Four identical cheeks make up the two cranks of a miniature Stirling engine, 120,000 a year in all. Each joins a shaft to a crankpin 3 mm away from it; both end in ground tenons of 2.02 mm, with shoulders of 2.5 and 2.6 mm that come up against the cheek. A flick of the flywheel can put 75 N mm through the joint. The cheek should also offset some of the weight of the few grams that hang on its crankpin. The piston's top comes within 16 mm of the shaft's axis, and the air is often steamy.

At 120,000 a year this is a stamping. I take 1.5 mm DC01 steel, which is heavy enough for a counterweight and soft enough to take a press fit, and nickel plate it against the steam.

The holes are 2.0 mm, so each tenon has 0.02 mm of interference. They leave 1 mm of metal between them at a 3 mm throw. Both are finished in one jig after blanking, because their distance sets the engine's stroke.

Round the crankpin the outline is a narrow lobe of R3.6. On the other side it widens into a sector of R7.2, with shoulders sloped back by 25° and corners rounded to 0.8 mm. That puts most of the metal opposite the pin. It balances only part of the hanging weight, and it stays far inside the 16 mm.

The part in FreeCAD (millimetres):

```python
"""Crank web."""

import math

import FreeCAD as App
import Part
from FreeCAD import Vector

THROW = 3
TENON_D = 2
WEB_T = 1.5
WEB_R = 7.2
LOBE_R = 3.6
SHOULDER_ANGLE, WEB_CORNER_R = 25, 0.8


def web_outline():
    """The crankpin's lobe lies toward +x, the counterweight toward -x."""
    slant = WEB_R * math.tan(math.radians(SHOULDER_ANGLE))
    wedge = Part.makePolygon([
        Vector(0, -LOBE_R, 0),
        Vector(0, LOBE_R, 0),
        Vector(-slant, LOBE_R + WEB_R, 0),
        Vector(-2 * WEB_R, 0, 0),
        Vector(-slant, -LOBE_R - WEB_R, 0),
        Vector(0, -LOBE_R, 0),
    ])
    counterweight = (
        Part.Face(wedge)
        .extrude(Vector(0, 0, WEB_T))
        .common(Part.makeCylinder(WEB_R, WEB_T))
    )

    a = Vector(0, -LOBE_R, 0)
    b = Vector(WEB_R - LOBE_R, -LOBE_R, 0)
    c = Vector(WEB_R - LOBE_R, LOBE_R, 0)
    d = Vector(0, LOBE_R, 0)
    lobe_wire = Part.Wire([
        Part.LineSegment(a, b).toShape(),
        Part.Arc(b, Vector(WEB_R, 0, 0), c).toShape(),
        Part.LineSegment(c, d).toShape(),
        Part.LineSegment(d, a).toShape(),
    ])
    lobe = Part.Face(lobe_wire).extrude(Vector(0, 0, WEB_T))

    body = counterweight.fuse(lobe).removeSplitter()
    corners = [
        e for e in body.Edges
        if e.BoundBox.ZLength > WEB_T / 2 and e.CenterOfMass.x < LOBE_R / 2
    ]
    return body.makeFillet(WEB_CORNER_R, corners)


outline = web_outline()
holes = [
    Part.makeCylinder(TENON_D / 2, WEB_T + 2, Vector(x, 0, -1))
    for x in (0, THROW)
]
web = outline.cut(holes)

result = web
Part.show(result)
```
